A tractor's lower hitch link is a steel bar 35 mm thick and 100 mm high, and a side stay has to be pinned to it between a pair of ears. From the link's front pivot, the 25 mm pin stands upright 335 mm along the bar and 56 mm out from its middle plane; it grips 92 mm between head and circlip, and the stay's ball on it is 51.5 mm wide. A 1,200 kg implement on a side slope, with jolts, puts 28 kN along the stay, which runs at 16° to the bar; two links with a pair each make 20 ears a year.

The pin's grip less the ball leaves 40.5 mm for two ears, so each is 20 mm S355 plate, with half a millimetre of play for the ball. The outer faces then lie 4 mm inside the bar's edges, which leaves a ledge for the weld.

Each ear takes 14 kN. The pin lies 38.5 mm out from the bar's face, and almost all the force runs along the bar, so it tries to tip the ear. The foot is therefore long, 92 mm, while the outer end tapers to follow the pin. Bending at the foot is 13.5 kN × 38.5 mm over 20 × 92² / 6 = 28,200 mm³, or 18 MPa.

The hole is 25.3 mm, with at least 14 mm of steel round it; the pin bears with 14,000 / (25 × 20) = 28 MPa. The whole outline, hole included, is one laser cut, and the same piece serves above and below.

CAD program (build123d, mm):

```python
"""Link ear."""

import math
from build123d import *

UP = (0, 0, 1)
CUT = Mode.SUBTRACT
LINK_T = 35
STABILISER_BALL = (25, 50, 51.5)
STABILISER_EAR = (335, 56)
BRACKET_T = 20


def outline(points):
    """A sketch through corners (x, y), or (x, y, radius) where they are rounded."""
    with BuildSketch() as sketch:
        Polygon(*(p[:2] for p in points), align=None)
        for radius in sorted({p[2] for p in points if p[2:]}):
            fillet([v for v in sketch.vertices() if any(p[2:] == (radius,) and math.dist((v.X, v.Y), p[:2]) < 1e-4 for p in points)], radius)
    return sketch.sketch


def plate(points, thickness, z=0, mode=Mode.ADD):
    extrude(Pos(0, 0, z) * outline(points), thickness, dir=UP, mode=mode)


def holes(diameter, points):
    """Through holes along z."""
    with Locations(*points):
        Cylinder(diameter / 2, 4000, mode=CUT)


x, y = STABILISER_EAR
with BuildPart() as ear:
    plate([(x - 60, LINK_T / 2), (x + 32, LINK_T / 2), (x + 28, y + 27, 24), (x - 22, y + 27, 24)], BRACKET_T)
    holes(STABILISER_BALL[0] + 0.3, [STABILISER_EAR])

result = ear.part
```
